- Job: removable lid over the electronics of a six-rotor drone. It keeps out snow and melt water and carries a small antenna cap.
- Datum: the vertical centreline, and the plane of the lid's lower edge.
- Below: a shoulder carries the edge. An upstand, 353 mm across, rises 11 mm above the datum. A sponge seal 5 mm thick round it is to be squeezed sideways by about a quarter.
- Sides: two latch keepers, at 0° and 180°, 17 mm up, each with two M3 screws 8 mm apart.
- Top: the cap needs a flat seat 50 mm across, with 3.4 mm screw holes at 20 mm radius (60° and 300°) and 17 mm radius (180°). A grommet for a 6 mm hole sits at 48 mm radius, 0°.
- Inside: a loop of loose cable reaches 40 mm up.
- Air down to -40 °C; no flight loads.
- 100 a year.

A wide, shallow cover with no flight load suits one formed sheet. I use ASA, thermoformed to a 2 mm wall, then trimmed, drilled and painted. At 100 a year it needs only a single-sided tool.

The lower edge is 364 mm across outside, so the inside clears the upstand by about 3.5 mm and squeezes the 5 mm seal by a little over a quarter. The side leans inward all the way up, so the part leaves its tool. The crown is 59 mm above the edge, which clears the cable loop and gives the cap its flat seat.

Four shallow tongues stand 2.5 mm proud of the crown. Their flanks slope 30° from the vertical, so they release too. The keeper holes are drilled square to the curved skin so that the keepers sit flat.

The part in build123d (millimetres):

```python
"""Dome. Heights are from the ground under the drone: the lid's lower edge, the brief's datum, is at 416.8."""

import functools
import math
from build123d import *

CLEAR = {3: 3.4, 4: 4.5}
WALL = 2
BELLY = 300
SHOULDER = 416
HULL = [(140, BELLY), (174, BELLY), (195, BELLY), (191, 370), (187, 411)]  # poles of the curve of the body's side, below the lid: radius, height
BUTTON_BEARING = 300
BUTTON_Z = 356
DOME_RIM, DOME_TOP = SHOULDER + 0.8, 476  # the shoulder under the edge stands up to 0.6 higher where the body flares out to the arms
DOME = [(182.5, 408), (181.5, 438), (184, 464), (76, DOME_TOP), (30, DOME_TOP)]  # poles
TONGUE_BEARING, TONGUE_RISE, TONGUE_EDGE = 45, 2.5, 3
TONGUE, TONGUE_CORNER, TONGUE_DRAFT = {440: [(24, 38), (166, 31)], 480: [(47, 14), (143, 9)]}, 6, 30  # a tongue's corners at two heights
CAP_POSTS = [(20, 60), (17, 180), (20, 300)]  # radius, bearing of the cap's screws: the odd one lets the cap go on one way only
DOME_PORT_R = 48
DOME_PORT = 6
LATCHES = [0, 180]
LATCH_Z = 397
KEEPER_Z = 434
KEEPER_PITCH = 8
DOWN = (Align.CENTER, Align.CENTER, Align.MAX)


def polar(r, angle):
    return r * math.cos(math.radians(angle)), r * math.sin(math.radians(angle))


def hole(d, depth):
    Cylinder(d / 2, depth, align=DOWN, mode=Mode.SUBTRACT)


def inset(wire, wall):
    """A smooth open outline in the XY plane, moved one wall to its left."""
    edges, start = [], None
    for edge in wire.order_edges():
        steps = {GeomType.LINE: 1, GeomType.CIRCLE: 2}.get(edge.geom_type, 24)
        points = [edge @ (k / steps) + (edge % (k / steps)).rotate(Axis.Z, 90) * wall for k in range(steps + 1)]
        points[0], start = points[0] if start is None else start, points[-1]
        edges.append(Edge.make_line(*points) if steps == 1 else Edge.make_three_point_arc(*points) if steps == 2 else Edge.make_spline(points, [edge % 0, edge % 1]))
    return Wire(edges) if wall else wire


def lathe_face(wire):
    """The area between an open outline (radius, height) and the axis."""
    a, b = wire @ 0, wire @ 1
    corners = [b, *[Vector(0, p.Y) for p in (b, a) if p.X > 0.001], a]
    return Plane.XZ * Face(Wire([*wire.edges(), *(Edge.make_line(p, q) for p, q in zip(corners, corners[1:]))]))


def on_skin(curve, z, bearing=0):
    """A seat on a turned skin at height z: its z points out of the skin, its x up the slope."""
    u = min((k / 2000 for k in range(2001)), key=lambda u: abs((curve @ u).Y - z))
    p, t = curve @ u, curve % u
    return Rot(0, 0, bearing) * Location(Plane((p.X, 0, p.Y), (t.X, 0, t.Y), (t.Y, 0, -t.X)))


@functools.cache
def hull_side():
    return Edge.make_bezier(*HULL)


@functools.cache
def dome_side():
    return Edge.make_bezier(*DOME)


@functools.cache
def seats():
    """The seats of a button and the latch, both on the body below, and of the keeper on the dome. Only the keeper's is used here."""
    return on_skin(hull_side(), BUTTON_Z, BUTTON_BEARING), on_skin(hull_side(), LATCH_Z), on_skin(dome_side(), KEEPER_Z)


def cap_screws():
    return [polar(*post) for post in CAP_POSTS]


@functools.cache
def dome_form(wall=0):
    """The dome with its four raised tongues; with a wall, the room inside it."""
    crown = Wire([dome_side(), Edge.make_line(DOME[-1], (0, DOME_TOP))])
    with BuildPart() as tongue:
        for z, corners in TONGUE.items():
            with BuildSketch(Plane.XY.offset(z)) as plan:
                Polygon(*[(r, -half) for r, half in corners], *corners[::-1], align=None)
                fillet(plan.vertices(), TONGUE_CORNER)
                if wall:
                    offset(amount=-wall / math.cos(math.radians(TONGUE_DRAFT)))
        loft(ruled=True)
        revolve(Pos(0, 0, TONGUE_RISE) * Rot(0, 0, 180) * lathe_face(inset(crown, wall)), Axis.Z, mode=Mode.INTERSECT)
        fillet(tongue.faces().filter_by(GeomType.REVOLUTION)[0].edges(), TONGUE_EDGE - wall)
    with BuildPart() as dome:
        revolve(lathe_face(inset(crown, wall)), Axis.Z)
        with PolarLocations(0, 4, TONGUE_BEARING):
            add(tongue.part)
    return dome.part


with BuildPart() as dome:
    add(dome_form())
    add(dome_form(WALL), mode=Mode.SUBTRACT)
    with Locations((0, 0, DOME_TOP + 1)):
        with Locations(cap_screws()):
            hole(CLEAR[3], 6)
        with Locations((DOME_PORT_R, 0)):
            hole(DOME_PORT, 8)
    with Locations([Rot(0, 0, a) * seats()[2] * Pos(0, y * KEEPER_PITCH / 2, 1) for a in LATCHES for y in (1, -1)]):
        hole(CLEAR[3], 6)
    split(bisect_by=Plane.XY.offset(DOME_RIM))

result = dome.part
```
